Three hundred bench robots a year need a bridge beam for a 6.3 kg carriage, whose nozzle hangs 192 mm ahead of the rail seats. From mid-length (x), the columns' front faces (y, rearward) and mid-height (z), the columns stand at x ±220, y 0 to 105, with M6 bolts at y 32.5/72.5, z ±46, and 6 mm dowels at y 41, z ±38; two 12 mm rails (M3, 25 mm pitch) sit at z ±33, y 26, under a carriage plate 98 mm high. Behind y 48 hangs a motor at x 186 (pilot 38.1, M5 on 47.14 square), and further fixings are an idler plate (M3, x −186, z ±17), its jack (M3, x −212.5, z ±9), a sensor (M3, x 150 ±9.5, z −17, with its lead going rearward midway between the screws), cover blocks (M4, x ±209, z ±33), a back cover (M3, x 0/±210, z ±52.5) and a cable chain on top (M3, x −201, y 85/97), with cables rising at x −184, y 71 to 101.

Rails and belt work at the front, motor and cables at the rear, so an H section serves both sides of one web. A closed box would twist less but leave the drive outside. The section is 110 x 102 mm, with 5 mm flanges and a 6 mm web that takes the motor's threads. As an extrusion in 6063-T6 it needs 132 m a year.

Bending is no issue: the flanges alone give 2.8 million mm⁴, and 62 N at mid-span bends 440 mm by less than 0.001 mm. Twist from the overhanging nozzle is the open section's weakness and must be measured.

Thick ribs carry the rails and take the front bolts and the dowels; bosses in the rear hollow take the other bolts. After sawing, the rail seats are milled. The upper rail lies against a 1.5 mm shoulder, while the lower one has 0.3 mm of play to align to it. A 22 x 32 mm opening in the top flange passes the cables.

CAD program (CadQuery, mm):

```python
"""Beam. The origin is at mid-length and mid-height on the web's front face, the brief's y 42.

x runs as in the brief, y (v in the names) is up and z (w) is forward.
"""

import math
import cadquery as cq

PITCH = {3: 0.5, 4: 0.7, 6: 1}
POINT = math.tan(math.radians(31))  # a drill's point, as a share of its radius
DOWELS = {6: (16, 9.5)}  # ISO 2338: length, and how deep it is pressed in
PRESS = -0.02
BASE_HALF = 220
FLOOR = 6
CARRY_W = 29
MOTOR_HOLES = 47.14
MOTOR_PILOT = 38.1
LONG_HALF = 186
TENSIONER_V = 17
JACK_U = -26.5
JACK_V = 9
SENSOR_V = -17
SENSOR_HOLES = 19
LONG_SENSOR_U = 150
LIP = 1.5
RAIL_12 = dict(length=395, wide=12, pitch=25, top=13)
SEAT_12 = CARRY_W - RAIL_12["top"]
COLUMN_D = 105
BEAM_DOWEL = (11.5, 38)
BEAM_HALF = 55
BEAM_WALL = 5
BEAM_FRONT = 3
X_FLOOR = 42
X_RAIL_V = 33
BEAM_BOLT = (20, 46)
BEAM_BOSS = (12, 41)
X_END_SCREW_U = 209
BACK_SCREW_US = (-210, 0, 210)
CHAIN_Y = 86
CHAIN_START = -206
RISER_X = -184
RISER_L = 22
BOTH = (-1, 1)


def blind_hole(d, depth, drill, drill_depth):
    """A cutter down from the origin: a bore, and the drilled hole below it, which ends in the drill's point."""
    return (
        cq.Workplane("XZ")
        .polyline([
            (0, 0), (d / 2, 0), (d / 2, -depth), (drill / 2, -depth),
            (drill / 2, -drill_depth), (0, -drill_depth - drill / 2 * POINT),
        ])
        .close()
        .revolve(360, (0, 0, 0), (0, 1, 0))
        .val()
    )


def tapped(m, depth):
    return blind_hole(m, depth, m - PITCH[m], depth + 3 * PITCH[m])


def dowel_seat(d):
    return blind_hole(d + PRESS, DOWELS[d][1], d - 0.2, DOWELS[d][1] + 0.5)


def mirrored(half):
    """A section that is symmetric about its second axis, from its right half."""
    return half + [(-v, w, r) for v, w, r in half[::-1]]


BEAM_W = (X_FLOOR - COLUMN_D, X_FLOOR - BEAM_FRONT)  # rear and front
BEAM_IN, X_RIB = BEAM_HALF - BEAM_WALL, X_RAIL_V - 6
COLUMN_W = X_FLOOR - COLUMN_D / 2
BOSS_W = COLUMN_W - BEAM_BOLT[0]
BEAM_DOWEL_W = COLUMN_W + BEAM_DOWEL[0]
# each corner brings its own radius as a third number
BEAM_SECTION = mirrored([
    (X_RIB, 0, 0.5),
    (X_RIB, SEAT_12 + LIP, 0.5),
    (BEAM_IN, SEAT_12 + LIP, 1),
    (BEAM_IN, BEAM_W[1], 0.5),
    (BEAM_HALF, BEAM_W[1], 1),
    (BEAM_HALF, BEAM_W[0], 1),
    (BEAM_IN, BEAM_W[0], 0.5),
    (BEAM_IN, BOSS_W - BEAM_BOSS[0] / 2, 1),
    (BEAM_BOSS[1], BOSS_W - BEAM_BOSS[0] / 2, 2),
    (BEAM_BOSS[1], BOSS_W + BEAM_BOSS[0] / 2, 2),
    (BEAM_IN, BOSS_W + BEAM_BOSS[0] / 2, 1),
    (BEAM_IN, -FLOOR, 3),
])
BACK_SCREWS = [(u, s * (BEAM_HALF - BEAM_WALL / 2)) for u in BACK_SCREW_US for s in BOTH]
CHAIN_SCREWS = [(CHAIN_START + 5, X_FLOOR - (CHAIN_Y + 5 + s * 6)) for s in BOTH]

beam = (
    cq.Workplane("YZ", origin=(-BASE_HALF, 0, 0))
    .polyline([(v, w) for v, w, _ in BEAM_SECTION])
    .close()
    .extrude(2 * BASE_HALF)
)
for radius in (0.5, 1, 2, 3):
    corners = [(v, w) for v, w, r in BEAM_SECTION if r == radius]
    beam = (
        beam.edges("|X")
        .filter(lambda e: any(math.hypot(e.Center().y - v, e.Center().z - w) < 0.01 for v, w in corners))
        .fillet(radius)
    )

# The rail at +v lies against its shoulder.
rail_edge = X_RAIL_V + RAIL_12["wide"] / 2
for v0, v1 in ((X_RIB, rail_edge), (-rail_edge - 0.3, -X_RIB)):
    seat = cq.Workplane("XY").box(2 * BASE_HALF, v1 - v0, LIP, centered=(True, False, False))
    beam = beam.cut(seat.translate((0, v0, SEAT_12)))

rail_count = (RAIL_12["length"] - 10) // RAIL_12["pitch"] + 1
rail_screw, end_screw = tapped(3, 7), tapped(4, 8)
seats = cq.Workplane("XY", origin=(0, 0, SEAT_12))
beam = (
    beam.copyWorkplane(seats)
    .rarray(RAIL_12["pitch"], 2 * X_RAIL_V, rail_count, 2)
    .cutEach(lambda loc: rail_screw.moved(loc), True)
    .copyWorkplane(seats)
    .rarray(2 * X_END_SCREW_U, 2 * X_RAIL_V, 2, 2)
    .cutEach(lambda loc: end_screw.moved(loc), True)
)

# motor, tensioner and sensor
web = cq.Workplane("XY")
beam = (
    beam.copyWorkplane(web)
    .pushPoints([(LONG_HALF, 0)])
    .hole(MOTOR_PILOT + 0.1, FLOOR)
    .copyWorkplane(web)
    .pushPoints([(LONG_HALF + i * MOTOR_HOLES / 2, j * MOTOR_HOLES / 2) for i in BOTH for j in BOTH])
    .hole(5, FLOOR)
    .copyWorkplane(web)
    .pushPoints(
        [(-LONG_HALF, s * TENSIONER_V) for s in BOTH]
        + [(JACK_U - LONG_HALF, s * JACK_V) for s in BOTH]
        + [(LONG_SENSOR_U + s * SENSOR_HOLES / 2, SENSOR_V) for s in BOTH]
    )
    .hole(3, FLOOR)
    .copyWorkplane(web)
    .pushPoints([(LONG_SENSOR_U, SENSOR_V)])
    .hole(5.5, FLOOR)
)

beam_bolt, dowel = tapped(6, 13), dowel_seat(6)
for s in BOTH:
    end = cq.Workplane(cq.Plane(origin=(s * BASE_HALF, 0, 0), xDir=(0, s, 0), normal=(s, 0, 0)))
    beam = (
        beam.copyWorkplane(end)
        .pushPoints([(i * BEAM_BOLT[1], COLUMN_W + j * BEAM_BOLT[0]) for i in BOTH for j in BOTH])
        .cutEach(lambda loc: beam_bolt.moved(loc), True)
        .copyWorkplane(end)
        .pushPoints([(i * BEAM_DOWEL[1], BEAM_DOWEL_W) for i in BOTH])
        .cutEach(lambda loc: dowel.moved(loc), True)
    )

back_screw = tapped(3, 7)
rear = cq.Workplane(cq.Plane(origin=(0, 0, BEAM_W[0]), xDir=(1, 0, 0), normal=(0, 0, -1)))
beam = beam.copyWorkplane(rear).pushPoints(BACK_SCREWS).cutEach(lambda loc: back_screw.moved(loc), True)

# the harness rises into the chain
riser = (
    cq.Workplane("XY")
    .box(RISER_L, BEAM_HALF - BEAM_BOSS[1], 32, centered=(True, False, False))
    .edges("|Y")
    .fillet(3.5)
    .translate((RISER_X, BEAM_BOSS[1], X_FLOOR - CHAIN_Y - 15.5))
)
beam = (
    beam.cut(riser)
    .copyWorkplane(cq.Workplane("XZ", origin=(0, BEAM_IN, 0)))
    .pushPoints(CHAIN_SCREWS)
    .hole(3, BEAM_WALL)
)

result = beam
```
